Inside a servo's gearbox, this wheel takes 0.84 N m at peak from a 10-tooth pinion (module 0.4, 20 degrees, shift +0.45) at 9.3 mm centres, with a 3.6:1 reduction, and passes it to a coaxial 10-tooth steel pinion of module 0.6 (20 degrees, shift +0.45, teeth thinned by 0.04 mm) below, whose teeth are turned down to 6.62 mm where the wheel holds them. Taking the wheel's underside as zero, the driving teeth span -0.4 to 2.1 mm, the coaxial pinion's upper thrust face must lie at 1.3, a fixed 7.2 mm boss comes down on the axis to 1.5, another gear turns 0.3 mm below, and a 6.7 mm shaft stands 11.2 mm away. It runs in grease; 100,000 a year.

The reduction asks for 36 teeth. A shift of -0.19 sets them to the 9.3 mm centres, and their 15.05 mm tip diameter passes the neighbouring shaft by 0.3 mm.

At peak the teeth carry about 115 N on a face 2.0 mm wide. I estimate 550 MPa at the root notch, which brass at 310 MPa yield cannot take, so the wheel is 42CrMo4, hardened after hobbing.

The fixed boss comes down to 1.5 mm, below the wheel's top face. A dish 7.8 mm across and 0.8 mm deep makes room for it and leaves a 1.2 mm web.

The web has a toothed hole, 5.7 mm inside and 6.6 mm outside, that grips the pinion's turned-down teeth. They carry the torque by their shape, and the press only keeps the two together. The pinion stands 0.1 mm out of the web as the thrust face.

The part in build123d (millimetres):

```python
"""Third wheel."""

import math
from typing import NamedTuple
from build123d import *

class Gear(NamedTuple):
    teeth: int
    module: float
    shift: float
    backlash: float  # what its teeth are thinned by
    topping: float = 0.0  # what its tips are turned down by

    @property
    def tip_d(self):
        return self.module * (self.teeth + 2 + 2 * self.shift) - self.topping

    @property
    def root_d(self):
        return self.module * (self.teeth - 2.5 + 2 * self.shift)


PRESSURE_ANGLE = 20
WHEEL_3 = Gear(36, 0.4, -0.19, 0.04)
PINION_3 = Gear(10, 0.6, 0.45, 0.04, 0.04)
SEAT_3 = (5.7, 6.6)
SEAT_TIGHT = 0.02
TOOTH_BREAK = 0.1
WHEEL_3_W = 2.0
DISH_D = 7.8
DISH_DEPTH = 0.8
ROOM = 0.2
DOWN = (Align.CENTER, Align.CENTER, Align.MAX)


def polar(radius, angle):
    return radius * math.cos(math.radians(angle)), radius * math.sin(math.radians(angle))


def tooth_plan(gear, root_d=None, tip_d=None, thinner=0.0):
    """Involute teeth, each flank an arc, one tooth on +x."""
    alpha, pitch_d, step = math.radians(PRESSURE_ANGLE), gear.module * gear.teeth, 360 / gear.teeth
    root, tip, base = (root_d or gear.root_d) / 2, (tip_d or gear.tip_d) / 2, pitch_d * math.cos(alpha) / 2
    thickness = gear.module * (math.pi / 2 + 2 * gear.shift * math.tan(alpha)) - gear.backlash - thinner
    foot = max(root, base)

    def flank(radius, side):
        roll = math.acos(min(base / radius, 1))
        return polar(radius, side * math.degrees(thickness / pitch_d + math.tan(alpha) - alpha - math.tan(roll) + roll))

    with BuildLine() as tooth:
        for side in (-1, 1):
            ThreePointArc(flank(foot, side), flank((foot + tip) / 2, side), flank(tip, side))
            if foot > root:
                Line(flank(root, side), flank(foot, side))
        ThreePointArc(flank(tip, -1), (tip, 0), flank(tip, 1))
        ThreePointArc(flank(root, 1), polar(root, step / 2), Vector(flank(root, -1)).rotate(Axis.Z, step))
    with BuildSketch() as plan:
        make_face([edge.rotate(Axis.Z, k * step) for k in range(gear.teeth) for edge in tooth.edges()])
    return plan.sketch


def seat_plan(pinion, seat):
    """The toothed hole that grips a pinion's topped teeth."""
    return tooth_plan(pinion, *seat, thinner=SEAT_TIGHT / 2)


def half_section(points):
    """The half section of a round piece, from (diameter, z) corners."""
    with BuildSketch(Plane.XZ) as section:
        with BuildLine():
            Polyline([(d / 2, z) for d, z in points], close=True)
        make_face()
    return section.sketch


def rim(d, z0, z1, below=TOOTH_BREAK, above=TOOTH_BREAK, inside=False):
    """The corners of a turned diameter, or of a bore, with a chamfer at each end."""
    flare = 2 if inside else -2
    lower = [(d + flare * below, z0), (d, z0 + below)] if below else [(d, z0)]
    return lower + ([(d, z1 - above), (d + flare * above, z1)] if above else [(d, z1)])


WHEEL_3_BLANK = rim(WHEEL_3.tip_d, 0, WHEEL_3_W)


def make_gear(gear, blank, bore, seat=None, mouth=(0, 0)):
    """A turned blank with its bore, teeth, and the toothed hole for a pinion; mouth is the bore's lead-in below and above."""
    height = blank[-1][1]
    with BuildPart() as part:
        revolve(half_section([*blank, *rim(bore, 0, height, *mouth, inside=True)[::-1]]), Axis.Z)
        extrude(tooth_plan(gear, tip_d=gear.tip_d + ROOM / 10), height, mode=Mode.INTERSECT)
        if seat:
            extrude(seat, height, mode=Mode.SUBTRACT)
    return part.part


with BuildPart() as wheel:
    add(make_gear(WHEEL_3, WHEEL_3_BLANK, SEAT_3[0] - ROOM, seat_plan(PINION_3, SEAT_3)))
    with Locations((0, 0, WHEEL_3_W)):
        Cylinder(DISH_D / 2, DISH_DEPTH, align=DOWN, mode=Mode.SUBTRACT)

result = wheel.part
```
